Each drone stands on four straight legs, splayed 15 degrees from plumb. Please size one; we need 200 a year.

Everything that grips it is made for a 25 mm round tube. The floors of its two end sockets are 796.5 apart. The lower socket covers 37.5 of it, the upper one 50. From the lower end, a rung joint is bonded on at 375, and slit collars for bracing clamp at 451, 579 and 632. Two of the legs also carry a light antenna clip near the middle.

Worst case is a hard landing at twice the empty weight: 640 N straight up at the skid, whose axis is 17.5 beyond the leg's lower end. The skid also bends that end with 80 N m, square to the plane of the splay. Assume that the bracing doesn't help. Every gram flies, and the legs stand in wet grass and grit.

Because of the splay, an upward push at the skid bends the leg where it enters the upper socket. That point is 764 up the leg from the skid, so the lever is 764 x sin 15° = 198 mm and the moment about 127 N m.

The outside is fixed at 25, which leaves wall and alloy. A 1.5 mm wall has a section modulus of 614 mm³, and the stress comes to 206 MPa. The skid's 80 N m makes 130 MPa at the lower end and, with no bracing to take it, runs on up to the socket. There the two moments stand square to each other, and together make 150 N m and 244 MPa. An unbraced leg would also sway some 60 mm in each plane, which lengthens the push's lever and brings the stress to about 330 MPa. In 7075-T6 that is two thirds of yield, with the bracing still in hand.

I leave the tube plain: sawn to 796.5 and lacquered, with no holes. The collars and sockets grip by friction or glue, so nothing has to be drilled where the leg bends most, and a bent one is replaced by a length of stock tube with a new rung joint.

CAD program (build123d, mm):

```python
"""Leg tube."""

from math import cos, radians
from build123d import *

ARM_Z = 900  # plane of the arms over the floor
TUBE_D = 25
LEG_WALL = 1.5
PLATE_T = 3
HUB_FLOOR = -82
FOOT_D = 42
SPLAY = 15
SKID_Z = FOOT_D / 2 - ARM_Z
TEE_FLOOR = 17.5
LEG_SOCKET_FLOOR = 8
LEG_TOP = (HUB_FLOOR - PLATE_T - SKID_Z) / cos(radians(SPLAY))  # along the leg, from the skid to the hub
LEG_L = LEG_TOP - LEG_SOCKET_FLOOR - TEE_FLOOR
d = TUBE_D
wall = LEG_WALL
length = LEG_L

with BuildPart() as part:
    with BuildSketch(Plane.YZ):
        Circle(d / 2)
        Circle(d / 2 - wall, mode=Mode.SUBTRACT)
    extrude(amount=length)

result = part.part
```
